Two hardened levers of a pair of tile nippers cross at this pivot, each 6 mm thick there, with 0.1 mm between their faces. The upper has a 9 mm bore with a 90 degree countersink 1.5 mm deep in its outer face, and must swing freely through 20 degrees; the lower has a 7.5 mm bore with a countersink 1 mm deep in its outer face, and must not turn on the pivot. The pivot passes up to 2.96 kN in shear, works among tile dust with only an oil film, may not stand proud of either lever, has to stay together for the life of the tool, and is wanted 30,000 times a year.

One lever must be held fast and the other left free, which calls for a shoulder. I make a semi-tubular shoulder rivet, cold-headed from soft C10C wire, because a screw could work loose in use.

The 8.85 mm journal gives the upper lever 0.15 mm of play, and its 90 degree head, 11.85 mm across, sits flush. At the lower lever's face the rivet steps down to a 7.5 mm tail. Spinning the tail out to 9.5 mm clamps that lever against the step and leaves the upper one alone.

The tail's end is hollow, 4.5 mm across and 2.5 mm deep. Its ring has 28 mm² of metal against 62 mm² in the journal, so it spreads long before the journal can swell and bind. The hollow stops short of the shear plane, where the solid tail sees 2,956 / 44 = 67 MPa on average.

The model, in CadQuery:

```python
"""Rivet. As set: the hollow tail is spun out into the lower lever, and clamps it alone against the shoulder."""

import cadquery as cq

LAP_T = 6
JOURNAL_D, TAIL_D = 9, 7.5  # bores of the upper and the lower lever
HEAD_SINK, TAIL_SINK = 1.5, 1  # depth of their countersinks
CUP_D, CUP_DEPTH = 4.5, 2.5  # the rivet's hollow tail
LAP_PLAY, PIVOT_PLAY = 0.1, 0.15

journal, tail, cup = (JOURNAL_D - PIVOT_PLAY) / 2, TAIL_D / 2, CUP_D / 2
shoulder, high = -LAP_PLAY / 2, LAP_T + LAP_PLAY / 2
rivet = (
    cq.Workplane("XZ")
    .polyline([
        (0, CUP_DEPTH - high), (cup, CUP_DEPTH - high), (cup, TAIL_SINK - high), (cup + TAIL_SINK, -high), (tail + TAIL_SINK, -high), (tail, TAIL_SINK - high),
        (tail, shoulder), (journal, shoulder), (journal, high - HEAD_SINK), (journal + HEAD_SINK, high), (0, high),
    ])
    .close()
    .revolve(360, (0, 0, 0), (0, 1, 0))
)

result = rivet
```
